One of two jaws of kitchen tongs, this arm turns on a 4 mm pin (the datum), meets its partner's tip 286 mm ahead and 8.3 mm inward, and nests between the partner's cheeks, 22.4 mm apart, round a core 20 mm long. The partner's channel floor lies 10.1 mm from the pin with 2.1 mm corner radii, and there the arms must stop at 35 degrees, arriving with 140 mJ; this arm's own floor, also 10.1 mm out, takes a lock up to 13.5 mm behind the pin, a spring leg 35 mm ahead, and a rubber grip keyed through two rows of 3 mm slots, 7 mm apart, at -4 to 6 mm and 43 to 103 mm. A hand pinches with 70 N at 99 mm, the closed handles stay 6 mm apart, the arm may weigh 85 g, and 200,000 a year must stand food, 200 °C and dishwashers.

The pinch leaves 70 x 99 / 286 = 24 N at the tip and 4,500 N mm at the thumb. I press the arm from 0.9 mm 304 sheet, which suits food and dishwashers and keeps it near 75 g.

A channel 22 mm wide and 8 mm deep carries the bending: even through the slots its modulus is about 34 mm³, so 135 MPa against a yield of 205. The flange edges roll inward after pressing, so the palm meets a bend and not a cut edge.

The head is a dished spoon bent inward about 12 degrees. That brings the tips together while the shanks are still more than 7 mm apart.

At 22 mm, the cheeks have 0.2 mm of play a side in the partner. Their rear ends are straight heels, 9 mm from the pin and parallel to the partner's floor at 35 degrees. They seat in its corner radii, so the blow misses the floor that the lock needs undented.

CAD program (CadQuery, mm):

```python
"""Inner arm."""

import cadquery as cq
from math import cos, radians, sin

SHEET = 0.9
SPREAD = 17.5  # each open arm, from the middle
WEB = 11  # pivot to the back of the web
TAIL, TIP = 13.5, 286
SHANK_W = 22
CORNER_R = 3
FLAT = SHANK_W / 2 - CORNER_R
CHEEK_BACK, CHEEK_TOE, CHEEK_END = -14.5, 10, 20
CHEEK_DROP = 4
STOP, STOP_R = 9, 1.5  # opening stop: pivot to the heels of the inner cheeks, which the spring seats in the outer arm's corners
NOTCH = 4  # pivot to the flange's edge where the cheek ends
LIP, CURL = 6, 70  # rolled edge of the shank: length, degrees
SHANK_START, SHANK_MID, SHANK_END, NECK_END, BOWL_START = 26, 115, 197, 209, 224
NECK_MID = (SHANK_END + NECK_END) / 2
SHANK = [(x, back, FLAT, CORNER_R, 90, LIP, 1) for x, back in ((SHANK_START, WEB), (SHANK_MID, WEB), (SHANK_END, 10.5))]
NECK = [SHANK[-1], (NECK_MID, 10.3, FLAT, CORNER_R, 89, LIP, 0.8), (NECK_END, 9.7, FLAT, CORNER_R, 88, 5, 0)]
HEAD = [
    NECK[-1],
    (216, 8.6, 7.3, 6.5, 66, 5, 0),
    (BOWL_START, 7, 6.3, 14, 46, 3.5, 0),
    (232, 5.4, 5.4, 25, 33, 3.5, 0),
    (246, 2.5, 4, 38, 25, 3, 0),
    (260, -0.5, 3, 40, 23, 3, 0),
    (274, -3.9, 2, 35, 23, 3, 0),
    (TIP + 2, -7.8, 1, 25, 23, 3, 0),
]
FLARE = [(NECK_MID, 1), (NECK_END, 5), (217, 0.5), (BOWL_START, 1.7)]
FLARE_R = 4
SCALLOPS = [(NECK_END, 12.5), (BOWL_START, 15.5), (239, 18), (253, 18), (267, 15), (279, 8.5)]
SCALLOP_RISE, SCALLOP_NOTCH_R = 2, 1.5
PIVOT_HOLE = 4.1
SLOT_W, SLOT_PITCH, SLOT_Y = 3, 10, 3.5
STRIPS = [(-4, 2, 3.5), (43, 7, 7)]  # first slot's x, number, length; the spring's legs land between the two
INSIDE = WEB - SHEET


def turn(start, radius, heading, angle):
    """Where a clockwise arc ends; the heading is in degrees below horizontal."""
    a, b = radians(heading), radians(heading + angle)
    return (start[0] + radius * (sin(b) - sin(a)), start[1] + radius * (cos(b) - cos(a)))


def skin(row, depth):
    """The line across an arm at one section, so deep under its back: web, two corners and two lips.

    Ends alternate with the middles of the arcs between them, None for a straight line.
    """
    _, back, flat, radius, angle, lip, share = row
    web = (flat, back - depth)
    corner = turn(web, radius - depth, 0, angle)
    bend = CURL * share
    if bend:
        lip_r = lip / radians(bend) + SHEET / 2 - depth
        edge = [turn(corner, lip_r, angle, bend / 2), turn(corner, lip_r, angle, bend)]
    else:
        edge = [None, (corner[0] + lip * cos(radians(angle)), corner[1] - lip * sin(radians(angle)))]
    half = [web, turn(web, radius - depth, 0, angle / 2), corner, *edge]
    return [p and (-p[0], p[1]) for p in reversed(half)] + [None] + half


def section(row):
    """The sheet, cut across the arm."""
    outline = skin(row, 0) + [None] + skin(row, SHEET)[::-1]
    cut = cq.Workplane("YZ", origin=(row[0], 0, 0)).moveTo(*outline[0])
    for middle, end in zip(outline[1::2], outline[2::2]):
        cut = cut.threePointArc(middle, end) if middle else cut.lineTo(*end)
    return cut.close()


def loft(rows, ruled=False):
    return cq.Workplane(obj=cq.Solid.makeLoft([section(row).val() for row in rows], ruled))


def cheek_row(x, edge):
    return (x, WEB, FLAT, CORNER_R, 90, WEB - CORNER_R - edge, 0)


def side_profile(points):
    """A block right across the arm, from its outline in side view."""
    return cq.Workplane("XZ", origin=(0, SHANK_W, 0)).polyline(points).close().extrude(2 * SHANK_W)


def corner_at(point):
    """The edge across such a block at one corner of its outline."""
    return cq.selectors.NearestToPointSelector((point[0], 0, point[1]))


# Hinge cheeks
# Heel, parallel to the other arm's web when open
fork = radians(2 * SPREAD)
heel_top = (CHEEK_BACK, (-CHEEK_BACK * sin(fork) - STOP) / cos(fork))
heel_bottom = ((CHEEK_DROP * cos(fork) - STOP) / sin(fork), -CHEEK_DROP)
toe = (CHEEK_TOE, -CHEEK_DROP)
cheek = (
    side_profile([
        (CHEEK_BACK, NOTCH), heel_top, heel_bottom, toe, (CHEEK_END, NOTCH),
        (CHEEK_END, 2 * WEB), (-TAIL, 2 * WEB), (-TAIL, INSIDE),
    ])
    .edges(corner_at(heel_top)).fillet(STOP_R)
    .edges(corner_at(heel_bottom)).fillet(STOP_R)
    .edges(corner_at(toe)).fillet(CORNER_R)
)
pivot = cq.Workplane("XZ", origin=(0, SHANK_W, 0)).circle(PIVOT_HOLE / 2).extrude(2 * SHANK_W)
arm = section(cheek_row(CHEEK_BACK, -CHEEK_DROP)).extrude(CHEEK_END - CHEEK_BACK).intersect(cheek).cut(pivot)

# Shank with rolled edges, neck and dished head
arm = arm.union(loft([cheek_row(CHEEK_END, NOTCH), *SHANK], ruled=True))
arm = arm.union(loft(NECK))
arm = arm.union(loft(HEAD))
flare = (
    side_profile([*FLARE, (FLARE[-1][0], -WEB), (FLARE[0][0], -WEB)])
    .edges(corner_at(FLARE[1])).fillet(FLARE_R)
    .edges(corner_at(FLARE[2])).fillet(FLARE_R)
)
arm = arm.cut(flare)

# Scalloped rim
rim = cq.Workplane("XY").moveTo(NECK_END, 2 * SHANK_W).lineTo(*SCALLOPS[0])
for point in SCALLOPS[1:]:
    rim = rim.sagittaArc(point, SCALLOP_RISE)
rim = rim.threePointArc((TIP, 0), (SCALLOPS[-1][0], -SCALLOPS[-1][1]))
for x, y in reversed(SCALLOPS[:-1]):
    rim = rim.sagittaArc((x, -y), SCALLOP_RISE)
rim = rim.lineTo(NECK_END, -2 * SHANK_W).lineTo(2 * TIP, -2 * SHANK_W).lineTo(2 * TIP, 2 * SHANK_W).close()
scrap = (
    cq.Sketch()
    .face(rim.val())
    .vertices(cq.selectors.BoxSelector((BOWL_START - 1, -SHANK_W, -1), (TIP - 1, SHANK_W, 1)))
    .fillet(SCALLOP_NOTCH_R)
)
arm = arm.cut(cq.Workplane("XY", origin=(0, 0, -2 * WEB)).placeSketch(scrap).extrude(4 * WEB))

# Two rows of slots in the web, which the grip fills
for first, count, length in STRIPS:
    places = [(first + i * SLOT_PITCH, y) for i in range(count) for y in (-SLOT_Y, SLOT_Y)]
    slots = cq.Workplane("XY", origin=(0, 0, WEB)).pushPoints(places).slot2D(length, SLOT_W).extrude(-SHEET)
    arm = arm.cut(slots)

result = arm
```
